The pawl that locks a centrifuge's lid swings on this little bearing, by 12.6 degrees at each opening. 3,000 a year.

The pawl is hardened stainless sheet, 2.5 mm thick, with a 5.1 mm bore. It has to swing freely under a spring of only 2.5 N, even with the pivot screw fully tight. Its mid-plane must run 2.3 mm in front of a 2 mm steel bracket, which has a 3.2 mm hole for the pivot.

An M3 screw comes from the front, with a washer 7 mm across under its head, and takes a lock nut behind the bracket.

When someone pulls at the shut lid, 100 N acts on the pawl in its own plane, square to the pivot. Nobody will oil the pivot later, and a little spilled water may reach it.

The screw has to be tight and the pawl loose, so the bush takes the clamping force itself. Its journal is 2.8 mm long for a 2.5 mm pawl, which leaves 0.3 mm of end play.

I turn it from C360 brass. It cuts easily, doesn't rust, and runs dry against hardened stainless without seizing. The journal is 5 mm for the 5.1 mm bore, and the lid's 100 N presses on it with 100 / (5 x 2.5) = 8 MPa. A 3.2 mm bore passes the screw and leaves a 0.9 mm wall.

A flange, 0.9 mm thick, spaces the pawl off the bracket and puts its mid-plane at 0.9 + 1.4 = 2.3 mm. It's 8 mm across, because the pull acts 2.3 mm out and tries to tip the bush. With a 4 mm radius to stand on, 100 x 2.3 / 4 = 58 N of clamping keeps it flat, which an M3 screw gives easily.

The model, in CadQuery:

```python
"""Pivot bush."""

import cadquery as cq

BUSH_D, BUSH_L, BUSH_BORE, JOURNAL_D, JOURNAL_L = 8, 0.9, 3.2, 5, 2.8

top = BUSH_L + JOURNAL_L

result = (
    cq.Workplane("XY")
    .circle(BUSH_D / 2)
    .circle(BUSH_BORE / 2)
    .extrude(BUSH_L)
    .union(cq.Workplane("XY").circle(JOURNAL_D / 2).circle(BUSH_BORE / 2).extrude(top))
)
```
